- A pivot for the end of a push-pull rod that keeps a robot arm's joint upright.
- Datum: the joint's mid-plane; everything is symmetrical about it.
- Fork ears: from 16.5 to 20 mm on each side, with reamed 8 mm holes.
- Rod: two bronze bushes of 8 mm bore, each from 12 to 16 mm out.
- Motion: slow swinging through 83 degrees, a few hundred times a day.
- Worst load: 4.3 kN along the rod, shared by both bushes, if the lift stalls near the top.
- Must come out for service with hand tools, without pressing.
- Indoor air, no relubrication.
- 400 a year, four in each robot.

Each bush loads the pin 4.25 mm from the middle of its ear. Half of 4.3 kN there bends it with about 9,100 N mm, which is 185 MPa in an 8 mm pin. That stays under the roughly 240 MPa yield of 303, a stainless steel that turns well and won't rust in the bushes.

The shank is 7.96 mm, so it slides through ears and bushes by hand. A head of 12 × 2 mm stops it on one side. On the other, a groove 6 mm in diameter and 0.75 mm wide takes a standard E-clip. The groove starts 40.1 mm under the head, which leaves 0.1 mm over the 40 mm fork, and it lies outside the ear, where no bending reaches it.

The pin is slender, so it is turned and grooved between collet and centre.

The part in build123d (millimetres):

```python
"""Rod pin."""

import math
from functools import cache
from build123d import *

case_half = 20
rod_pin_grip, clip_groove = 2 * case_half + 0.1, (6, 0.75)  # the groove of an E-clip DIN 6799 6


def closed(arcs):
    """A face from (start, middle, end) arcs, joined by straight lines; a sharp corner has no middle."""
    edges = []
    for (a, m, b), following in zip(arcs, arcs[1:] + arcs[:1]):
        if m is not None:
            edges.append(Edge.make_three_point_arc(a, m, b))
        if (following[0] - b).length > 1e-6:
            edges.append(Edge.make_line(b, following[0]))
    face = Face(Wire(edges))
    return face if face.normal_at().Z > 0 else -face


def outline(points, plane=Plane.XY):
    """A polygon; a corner given as (x, y, r) is rounded."""
    spots, arcs = [Vector(p[0], p[1]) for p in points], []
    for k, p in enumerate(points):
        here = spots[k]
        if len(p) < 3:
            arcs.append((here, None, here))
            continue
        u, v = (spots[k - 1] - here).normalized(), (spots[(k + 1) % len(spots)] - here).normalized()
        half = math.acos(u.dot(v)) / 2
        back = p[2] / math.tan(half)
        arcs.append((here + u * back, here + (u + v).normalized() * (p[2] / math.sin(half) - p[2]), here + v * back))
    return plane * closed(arcs)


def stepped(steps, start=0.0, bore=0.0, edge=0.5):
    """The half section of a turned piece from (diameter, to z) steps, with a chamfer at each end and on each shoulder."""
    points, z = [], start
    for k, (d, to) in enumerate(steps):
        before, after = steps[k - 1][0] if k else 0, steps[k + 1][0] if k + 1 < len(steps) else 0
        points += [(d / 2 - edge, z), (d / 2, z + edge)] if edge and d - before > 3 * edge else [(d / 2, z)]
        points += [(d / 2, to - edge), (d / 2 - edge, to)] if edge and d - after > 3 * edge else [(d / 2, to)]
        z = to
    return outline([(bore / 2, start), *points, (bore / 2, z)], Plane.XZ)


@cache
def make_rod_pin():
    """From under its head."""
    grip, (d, w) = rod_pin_grip, clip_groove
    with BuildPart() as part:
        revolve(stepped([(12, 0), (7.96, grip + 2.5)], -2), Axis.Z)
        revolve(outline([(d / 2, grip), (d, grip), (d, grip + w), (d / 2, grip + w)], Plane.XZ), Axis.Z, mode=Mode.SUBTRACT)
    return part.part


result = make_rod_pin()
```
